A breaker's overload armature is live at 600 V, yet it has to push an earthed trip bar. This arm carries the adjustable M6 trip screw, 55 long, out in front of the armature and insulates it, also at 2200 V for a minute. Measured from the armature's pivot, the arm's seat is a groove with its floor 4 forward, 16.1 high and centred 25 up, across an armature 24 wide; a 6.6 hole runs through its middle, with 10 of steel behind. The screw stands upright, 40 forward of the pivot, and an M6 nut, 10 across flats, locks it on top of the arm. It pushes with about 25 N, with knocks of perhaps 100 N. Output is 900 pieces a year.

Insulation matters here, and strength hardly does: 100 N at 36 from the seat on a 16 mm square gives 3600 / 683 = 5 MPa. Glass-epoxy takes that, holds a thread and can be sawn from bar, so the arm is a plain block of 16 x 16 x 46. Its height fits the groove, which keeps it from turning on a single screw.

An M6 thread, 17 deep in the rear end, takes that screw through the armature. The trip screw goes through a second M6 hole, crosswise, 36 from the rear end. The first hole's drill point stops at 20 and the second hole starts at 33, so 13 of solid laminate part the live screw from the earthed one. Along the surface it is 31 from the armature to the cross hole, and 28 to the nearest corner of the nut on top. Another 10 of arm beyond the hole's axis backs the thread.

The part in CadQuery (millimetres):

```python
"""Trip arm. From the middle of its rear end, which lies 4 forward of the armature's pivot and 25 above it; +y is forward."""

import cadquery as cq

ARMATURE_T = 12
TRIP_ARM = 16
TRIP_ARM_L = 46
TRIP_ARM_SEAT = 2
TRIP_SCREW_AT = (40, 75.5)
PITCH = {2: 0.4, 4: 0.7, 5: 0.8, 6: 1, 8: 1.25, 10: 1.5, 12: 1.75, 18: 1.5, 20: 1.5, 24: 1.5}


def tap(body, face, at, m, depth):
    """Blind threads, whose core hole runs three pitches deeper."""
    body = body.faces(face).workplane(origin=at).hole(m - PITCH[m], depth + 3 * PITCH[m])
    return body.faces(face).workplane(origin=at).hole(m, depth)


arm = cq.Workplane("XY").box(TRIP_ARM, TRIP_ARM_L, TRIP_ARM, centered=(True, False, True))
arm = tap(arm, "<Y", (0, 0, 0), 6, 17)
arm = (
    arm.faces(">Z")
    .workplane(origin=(0, TRIP_SCREW_AT[0] - ARMATURE_T / 2 + TRIP_ARM_SEAT, 0))
    .hole(6)
)

result = arm
```
